Join the left upright of a robot's frame to its cast chassis.

- Datum: the chassis top is z = 0 and the upright's inner face is x = 0, with x inward and y rearward. At y = 0, z = 45.2 the upright's centre line passes, leaning 15 degrees to the rear.
- Chassis: M6 threads at x 23.5 and 46.5, y -20.2 and 23.8. Holes for 4 mm dowels at x 35, y -26.2 and 29.8.
- Upright, 68 mm wide: M5 threads 17 mm either side of its centre line, 16.5 mm above and below the datum point along it. Holes for 4 mm dowels at the same 17 mm, level with the point.
- Cables enter the upright through a 40 x 16 mm slot along its centre line, centred 3.5 mm above the point.
- Another plate begins at x = 59.5.
- Load: 52 N m sideways from people leaning on the frame.
- 200 a year.

Two faces at right angles and a bending load between them ask for an angle. I saw it from an extruded 6061-T6 profile, 10 mm thick, so only holes, the slot and the cheek's outer face are left to mill. That face needs it: an extruded angle can be a degree out of square, which would set the top of the upright, 970 mm above the chassis, 17 mm aside. The cheek is therefore extruded 11.5 mm thick and milled down to 10 mm, square to the floor leg within 0.1 mm over its height. It is 68 mm long, as wide as the upright. The floor leg reaches 57.5 mm inward and the cheek rises 74 mm, past the upper screws.

The cheek bends about its thin direction. Even across the cable slot and two screw holes, where 41 mm of width is left, 52 N m gives 76 MPa (52,000 / 683 mm³) against a yield of about 240 MPa. A 5 mm radius eases the inner corner.

Screws pass through 6.6 and 5.5 mm holes, which would let the tall upright lean by their play. Two pressed 4 mm dowels in each leg set its position instead. The holes in the cheek follow the 15 degree lean, so the profile itself stays square.

The model, in FreeCAD:

```python
"""Left foot, in the robot's coordinates: the brief's datum lies at x = -227.5, y = -139.8, z = 160, with its axes the same way."""

import FreeCAD as App
import Part
from FreeCAD import Vector
from math import cos, radians, sin

SIDES = (-1, 1)
CLEAR = {3: 3.4, 4: 4.5, 5: 5.5, 6: 6.6}  # ISO 273 medium
DOWEL_D = 4
LEAN, ARCH_Y = 15, -230
ARCH_UP = Vector(0, sin(radians(LEAN)), cos(radians(LEAN)))
ARCH_NORMAL = Vector(0, -cos(radians(LEAN)), sin(radians(LEAN)))
UPRIGHT_X = 227.5
UPRIGHT_SIZE = (22, 68)
RIB_AT = 17
FOOT_ROWS = (205, 238)
CABLE_SLOT, CABLE_SLOT_W = (205, 245), 16
FOOT_X, FOOT_Y, FOOT_TOP, FOOT_T, FOOT_FILLET = 170, (-172, -104), 234, 10, 5
FOOT_SCREWS = [(x, y) for x in (181, 204) for y in (-160, -116)]
FOOT_DOWELS = [(192.5, y) for y in (-166, -110)]
BEAM_BACK = UPRIGHT_SIZE[1] / 2
WELL_TOP = 160


def on_upright(along, across):
    """The place on an upright's outer face, from its place along and across the arch."""
    return Vector(UPRIGHT_X, ARCH_Y, 0) + ARCH_UP * along + ARCH_NORMAL * (across - BEAM_BACK)


def slot(start, end, width):
    """A round-ended slot along the arch, between the centres of its ends."""
    u, v = ARCH_UP * (width / 2), ARCH_NORMAL * (width / 2)
    return Part.Face(Part.Wire([
        Part.Arc(end + v, end + u, end - v).toShape(),
        Part.LineSegment(end - v, start - v).toShape(),
        Part.Arc(start - v, start - u, start + v).toShape(),
        Part.LineSegment(start + v, end + v).toShape(),
    ]))


# (x, z) or (x, z, corner radius)
FOOT_SECTION = [(FOOT_X, WELL_TOP), (UPRIGHT_X, WELL_TOP), (UPRIGHT_X, FOOT_TOP), (UPRIGHT_X - FOOT_T, FOOT_TOP, 3),
                (UPRIGHT_X - FOOT_T, WELL_TOP + FOOT_T, FOOT_FILLET), (FOOT_X, WELL_TOP + FOOT_T, 3)]
CHEEK_SCREWS = [on_upright(row, side * RIB_AT) for row in FOOT_ROWS for side in SIDES]
DOWEL_ROW = sum(FOOT_ROWS) / 2
CHEEK_DOWELS = [on_upright(DOWEL_ROW, side * RIB_AT) for side in SIDES]


def make_right_foot():
    points = [Vector(c[0], FOOT_Y[0], c[1]) for c in FOOT_SECTION]
    section = Part.Face(Part.makePolygon(points + points[:1]))
    foot = section.extrude(Vector(0, FOOT_Y[1] - FOOT_Y[0], 0))
    for x, z, r in (c for c in FOOT_SECTION if len(c) == 3):
        middle = Vector(x, sum(FOOT_Y) / 2, z)
        foot = foot.makeFillet(r, [e for e in foot.Edges if (e.CenterOfMass - middle).Length < 0.01])

    cuts = []
    for spots, d in ((FOOT_SCREWS, CLEAR[6]), (FOOT_DOWELS, DOWEL_D)):
        for x, y in spots:
            cuts.append(Part.makeCylinder(d / 2, FOOT_T, Vector(x, y, WELL_TOP)))
    for spots, d in ((CHEEK_SCREWS, CLEAR[5]), (CHEEK_DOWELS, DOWEL_D)):
        for spot in spots:
            cuts.append(Part.makeCylinder(d / 2, FOOT_T, spot, Vector(-1, 0, 0)))
    cable_slot = slot(on_upright(CABLE_SLOT[0] + CABLE_SLOT_W / 2, 0),
                      on_upright(CABLE_SLOT[1] - CABLE_SLOT_W / 2, 0), CABLE_SLOT_W)
    cuts.append(cable_slot.extrude(Vector(-FOOT_T, 0, 0)))
    return foot.cut(cuts)


result = make_right_foot().mirror(Vector(0, 0, 0), Vector(1, 0, 0))
Part.show(result)
```
